A control terminal in a breaker's plastic terminal strip: the customer's fork lug is clamped in front, an internal wire is soldered below. Heights are from the clamp screw's axis.

- Clamp screw M3 x 6 with a square 7 mm washer.
- The strip's cell is 8 mm wide, from 5.1 mm below the axis to the strip's open top, 7.5 above. Its floor has a pocket 4.9 mm wide and 1.4 deep, from 2.6 below the axis to the top, and in it a 3.4 mm hole for the screw.
- Below the cell a slot 4 x 1.5 mm, flush with the floor, runs from 5.1 to 8 mm below the axis. Under it lie a hollow and a wider opening in the strip's foot, which ends 28.5 mm below. The terminal is pushed in from above and must not pull out again.
- At least 15 mm must stand free under the foot for soldering a 0.75 mm² wire.
- It carries up to 6 A, indoors.
- The screw's torque must not turn it.
- 460,000 a year.

At 460,000 a year this has to fall finished from a progressive die, so everything comes out of one flat strip of brass, 1.5 mm thick to suit the slot, then nickel plated. The tail is 4 mm wide: 6 mm² for 6 A, 1 A/mm².

An M3 thread in 1.5 mm sheet has only three turns. I extrude a collar 3.6 mm across and 1 mm deep into the floor's pocket, which makes 2.5 mm of thread, five turns. The hole's own metal sets that size: round a 2.5 mm tapping hole the collar needs 5.3 mm³ of brass, and the hole yields 7.4, of which a 1.2 mm pilot hole, pierced first, costs 1.7 and leaves 5.7. A collar that fills the pocket, 4.5 mm across and 1.3 mm deep, would need 14.3 mm³; even the whole 7.4 is enough for only 0.7 mm of its depth. The head is 7.4 x 10 mm; in its 8 mm cell it can hardly turn as the screw is tightened.

Two barbs, 0.2 mm proud, sit 6 to 7.5 mm below the axis, just inside the slot. They slope for the push downward and stand square against a pull upward. The tail ends 46.5 mm below the axis, 18 mm clear of the strip, with a 1.5 mm eye for the wire.

CAD program (CadQuery, mm):

```python
"""Long blade."""

import cadquery as cq

BARB = 0.2  # how far a barb bites into a moulding
WAY_WIDTH = 8
HIGH_WAY = (79.2, 394.5)
BLADE_T = 1.5
BLADE_TAIL = 4
BLADE_END = 348
BLADE_COLLAR = (3.6, 1)  # no more than the tapping hole's own metal yields


def barbs(half, start, end):
    """Two saw teeth on the edges of a tongue along y, which rise from start to end."""
    return (
        cq.Workplane("XY")
        .polyline([(-half, start), (half, start), (half + BARB, end), (-half - BARB, end)])
        .close()
        .extrude(BLADE_T)
    )


length = HIGH_WAY[1] - BLADE_END

head = cq.Workplane("XY").rect(WAY_WIDTH - 0.6, 10).extrude(BLADE_T).edges("|Z").fillet(0.8)
tail = (
    cq.Workplane("XY")
    .center(0, -length / 2)
    .rect(BLADE_TAIL, length)
    .extrude(BLADE_T)
    .edges("|Z")
    .fillet(0.8)
)
collar = cq.Workplane("XY").circle(BLADE_COLLAR[0] / 2).extrude(-BLADE_COLLAR[1])

blade = (
    head.union(tail)
    .union(barbs(BLADE_TAIL / 2, -7.5, -6))
    .union(collar)
    .faces(">Z")
    .workplane(origin=(0, 0, 0))
    .pushPoints([(0, 0)])
    .hole(3)
    .pushPoints([(0, 3 - length)])
    .hole(1.5)
)

result = blade
```
